The piston of our air cylinder works in a 50 H8 bore and takes pressure from both sides: 1,963 N forward and 1,649 N back at 1 MPa. Zero is its rod-side face.

It has to carry:
- a double-acting seal 50 × 42 × 2.5, stretched on from the rod side
- a split magnet ring 49 × 40 × 3
- a split wear ring 4 mm wide, 1.45 mm thick
- a bumper in each face, 34 × 26 × 3 mm, with a bead 35 mm across and 0.7 mm thick at its hidden edge; each must stand 1.5 mm proud

The rod ends in a shoulder 19.92 mm across and a 15.96 mm spigot, 5 mm long, with an O-ring. An M8 × 20 countersunk screw, head 17.9 mm, holds it from the other side. Bumpers included, 19.5 mm of length is available. Annual need: 600.

With the wear ring taking the side load, the metal need not touch the bore. I make the piston 49.4 mm across, 0.3 mm clear all round, and turn it from 6061-T6 with grooves and socket in one chucking. Then it is anodised.

It is 16 mm long, or 19 with both bumpers. From the rod side come the seal groove, the magnet groove and the wear ring groove, 3, 3.2 and 4.2 mm wide, with 1 mm lands between them. Separate grooves back each ring over its full width. A 30° ramp on the front edge lets the seal stretch on.

Each face has a recess 34 mm across and 1.5 mm deep, undercut to 35.3 mm at its floor for the bumper's bead. The socket is 5.3 mm deep, so the spigot never bottoms and the rod's shoulder takes the clamp. About 2.8 mm of metal remains between the socket and the screw's countersink.

The part in CadQuery (millimetres):

```python
"""Piston."""

from math import radians, tan
import cadquery as cq

EDGE = 0.3  # broken edges
LEAD = 0.5  # lead-in chamfers
BORE = 50
SEAL_RAMP = 30
RAMP_RUN = 1 / 2 / tan(radians(SEAL_RAMP))  # length for each mm of diameter
SPIGOT_D = 16
PISTON_D, PISTON_L, PISTON_RAMP_L, GROOVE_EDGE = 49.4, 16, 0.8, 0.2
BUMPER_D = 34
BUMPER_ID = 26
BUMPER_RECESS = 1.5
BEAD_GROOVE_D = 35.3
BEAD_GROOVE_W = 0.85
SOCKET_DEPTH, SCREW_HOLE, SCREW_HEAD_D, SCREW_SINK = 5.3, 8.5, 17.92, 0.2  # countersink for ISO 10642 M8
SEAL_Z, SEAL_GROOVE_D, SEAL_GROOVE_W = 3.1, 42, 3  # for a compact pneumatic piston seal 50 x 42 x 2.5
MAGNET_Z = 7.2
MAGNET_ID = 40
MAGNET_GROOVE_W = 3.2
WEAR_Z, WEAR_GROOVE_D, WEAR_GROOVE_W = 11.9, 47, 4.2
PISTON_GROOVES = ((SEAL_GROOVE_D, SEAL_Z, SEAL_GROOVE_W), (MAGNET_ID, MAGNET_Z, MAGNET_GROOVE_W), (WEAR_GROOVE_D, WEAR_Z, WEAR_GROOVE_W))
BEAD_GROOVE_Z = (BUMPER_RECESS - BEAD_GROOVE_W / 2, PISTON_L - BUMPER_RECESS + BEAD_GROOVE_W / 2)


def turned(*corners):
    """A round piece, from the corners (diameter, z) of its half section, revolved about Z."""
    return cq.Workplane("XZ").polyline([(d / 2, z) for d, z in corners]).close().revolve(360, (0, 0, 0), (0, 1, 0))


def band(inner, outer, z, width):
    """A groove or a plain ring whose middle is at z."""
    return turned((inner, z - width / 2), (outer, z - width / 2), (outer, z + width / 2), (inner, z + width / 2))


def rims(part, d, *heights):
    """The round edges of diameter d at these heights."""
    return part.edges("%CIRCLE").filter(
        lambda e: abs(2 * e.radius() - d) < 1e-3 and any(abs(e.Center().z - z) < 1e-3 for z in heights)
    )


piston = (
    cq.Workplane("XY")
    .circle(PISTON_D / 2)
    .extrude(PISTON_L)
    .faces(">Z")
    .workplane()
    .hole(BUMPER_D, BUMPER_RECESS)
    .faces("<Z")
    .workplane()
    .hole(BUMPER_D, BUMPER_RECESS)
)
for z in BEAD_GROOVE_Z:
    piston = piston.cut(band(BUMPER_ID, BEAD_GROOVE_D, z, BEAD_GROOVE_W))
piston = piston.cut(cq.Workplane("XY", origin=(0, 0, BUMPER_RECESS)).circle(SPIGOT_D / 2).extrude(SOCKET_DEPTH))
piston = (
    piston.faces(">Z")
    .workplane(offset=-BUMPER_RECESS)
    .cskHole(SCREW_HOLE, SCREW_HEAD_D + 2 * SCREW_SINK, 90, PISTON_L)
)
for root, z, width in PISTON_GROOVES:
    piston = piston.cut(band(root, BORE, z, width))
    piston = rims(piston, PISTON_D, z - width / 2, z + width / 2).chamfer(GROOVE_EDGE)
piston = piston.cut(
    turned((PISTON_D - PISTON_RAMP_L / RAMP_RUN, 0), (PISTON_D, 0), (PISTON_D, PISTON_RAMP_L))
)  # the seal goes on over this ramp
piston = rims(piston, PISTON_D, PISTON_L).chamfer(LEAD)
piston = rims(piston, SPIGOT_D, BUMPER_RECESS).chamfer(LEAD)
piston = rims(piston, BUMPER_D, 0, PISTON_L).chamfer(EDGE)

result = piston
```
